Two hip servos lie back to back inside a walking robot's torso, and each needs a part that closes its open floor and ties it to the torso's belly, 80 parts a year in all. From the output axis at the case's top (z outward, x toward the near end) the case spans x -30.3 to 10.1, is 20 mm wide and ends at z = -34, in an open mouth with 1.5 mm walls, a 5 mm square post in each corner (measured from the outside) and 1.2 mm of depth for a lip; its M2 x 30 screws stand at x -27.8 and 7.6, y ±7.5, with threads between z -12.5 and -5.5, and its ear has its underside at z = -10 and holes at x -34.1, y ±5. The belly lies along the flank at y = 10.5 on one side of the robot and y = -10.5 on the other, a battery partition stands at x = -37.8, the part may reach no deeper than z = -42, and a jammed hip twists it with 1.9 N m about the output.

Both sides of the robot should share one shape. The two screw holes toward the belly therefore run right through the 21 mm width, and either flank can face down.

The part is an angle in ABS: a back under the case and an end wall under the ear, which stops 0.2 mm short of the partition.

- The back is 7 mm thick, so a 2.3 mm pilot hole fits at its middle with 1.8 mm of plastic on each side, beneath the 1 mm tray that gives the servo's electronics room.
- The second hole lies in the end wall, 32 mm farther along and clear of the ear screws. At stall the worst screw is pulled with 1.9 N m / 36 mm = 53 N.
- The case screws' heads rest at z = -37, which gives their threads 5.5 mm of bite.

It is printed on its side at 60% infill. The angle's corner then lies within each layer, and bending does not split it.

The part in CadQuery (millimetres):

```python
"""Hip holder. It is screwed to the torso's floor by either flank"""

import math
import cadquery as cq

PLAY = 0.2  # between printed faces that slide together
SERVO_L, SERVO_W = 40.4, 20
SERVO_NOSE = 10.1  # output axis to the nearer end
SERVO_TAIL = SERVO_L - SERVO_NOSE
SERVO_H = 34
SERVO_WALL = 1.5
SERVO_POST = 5
EAR_Z = -10
EAR_HOLES = [(-34.1, y) for y in (-5, 5)]
CASE_SCREWS = [(x, y) for x in (2.5 - SERVO_TAIL, SERVO_NOSE - 2.5) for y in (-7.5, 7.5)]
CASE_SCREW_SEAT = -37
HOLDER_W = 21
HOLDER_LIP, HOLDER_TRAY = 1, 1  # as on the floor cover: a lip that locates the case, and room under the driver board
HIP_HOLDER_END, HIP_HOLDER_BACK = 37.6, 7
HIP_HOLDER_SCREWS = [(-34, -23), (-2, -38)]  # x and z, in its flank


def pilot(d):
    """The diameter of the pilot hole for a tapping screw."""
    return 2 * round(0.4 * d, 2)


def servo_mouth(z, height, inset=0):
    """The opening of the middle section, between its four screw posts, from z upwards."""
    length, width = SERVO_L - 2 * inset, SERVO_W - 2 * inset
    plane = cq.Workplane("XY", origin=(SERVO_NOSE - SERVO_L / 2, 0, z))
    along = plane.rect(length - 2 * SERVO_WALL, width - 2 * SERVO_POST).extrude(height)
    across = plane.rect(length - 2 * SERVO_POST, width - 2 * SERVO_WALL).extrude(height, combine=False)
    return along.union(across)


def holder(end, back):
    """An angle that takes the place of the servo's floor cover, on the four case screws, and carries its ear."""
    rear = -SERVO_H - back
    nose, tail = SERVO_NOSE + PLAY, -SERVO_TAIL - PLAY
    angle = (
        cq.Workplane("XZ")
        .polyline([(-end, rear), (nose, rear), (nose, -SERVO_H), (tail, -SERVO_H), (tail, EAR_Z), (-end, EAR_Z)])
        .close()
        .extrude(HOLDER_W / 2, both=True)
        .edges("|Y and <X and <Z")
        .fillet(3)
        .faces("|Y")
        .edges()
        .filter(lambda edge: edge.Center().z < rear + 3 or edge.Center().x < 1 - end)
        .chamfer(0.6)
    )
    angle = angle.union(servo_mouth(-SERVO_H, HOLDER_LIP, PLAY))
    angle = angle.cut(servo_mouth(-SERVO_H - HOLDER_TRAY, HOLDER_TRAY + HOLDER_LIP, PLAY + HOLDER_LIP))

    # pockets for the heads of the case screws, open to the sides
    for x, y in CASE_SCREWS:
        pocket = (
            cq.Workplane("XY")
            .box(6.6 if x > 0 else 4.6, 7.6, back)
            .edges("|Z")
            .fillet(2.2)
            .translate((x + 1 if x > 0 else x, y + math.copysign(1.5, y), CASE_SCREW_SEAT - back / 2))
        )
        angle = angle.cut(pocket)

    return (
        angle.copyWorkplane(cq.Workplane("XY", origin=(0, 0, -SERVO_H)))
        .pushPoints(CASE_SCREWS)
        .hole(2.4, back)
        .copyWorkplane(cq.Workplane("XY", origin=(0, 0, EAR_Z)))
        .pushPoints(EAR_HOLES)
        .hole(pilot(2.9), 7.5)
    )


flank_holes = (
    cq.Workplane("XZ")
    .pushPoints(HIP_HOLDER_SCREWS)
    .circle(pilot(2.9) / 2)
    .extrude(HOLDER_W / 2, both=True)
)

result = holder(HIP_HOLDER_END, HIP_HOLDER_BACK).cut(flank_holes)
```
